Twelve M3 cap screws on a 40 mm circle clamp a robot's forearm to its reducer, each tightened to 3.2 kN, and their 5.5 mm heads would otherwise bear directly on a 6 mm web of cast aluminium that yields at 185 MPa. Design what goes between heads and web. It lies at the bottom of a round recess of 47 mm diameter, about 80 mm from the opening through which it is fitted, and must leave the central 33 mm free for a cable tube's flange; the screws are 12 mm long and should keep at least 4 mm in the reducer's steel threads. The place is dry, and the yearly need is 1,500.

An M3 head over a 3.4 mm hole bears on only 14.7 mm², so 3.2 kN makes 218 MPa. The casting would yield and the screws would lose their tension.

One steel ring under all twelve heads cures this. It is 46 mm outside and 34 mm inside, so it fits the recess and clears the tube's flange. Less its holes it covers about 645 mm², and the mean pressure falls to 12 × 3,200 / 645 = 60 MPa.

Twelve loose washers would also spread the load, but they would have to be placed one by one at the bottom of an 80 mm recess.

The ring is 1.5 mm thick. With the 6 mm web, that leaves 4.5 mm of each screw in the reducer. It is laser-cut from C45, which stands the pressure under the heads, then tumbled and blackened.

CAD program (OpenSCAD, mm):

```openscad
// Pressure ring 17.

$fn = 96;

out_circle = 40;
out_count = 12;
out_screw = 3;
pressure_ring = 1.5;
clearance = 3.4;  // hole diameter for out_screw
eps = 0.01;

module output_spots() {
    for (k = [0 : out_count - 1])
        rotate([0, 0, (180 + 360 * k) / out_count])
            translate([out_circle / 2, 0, 0])
                children();
}

module spreader() {
    difference() {
        cylinder(h = pressure_ring, r = out_circle / 2 + out_screw);
        translate([0, 0, -eps])
            cylinder(h = pressure_ring + 2 * eps, r = out_circle / 2 - out_screw);
        output_spots()
            translate([0, 0, -eps])
                cylinder(h = pressure_ring + 2 * eps, d = clearance);
    }
}

spreader();
```
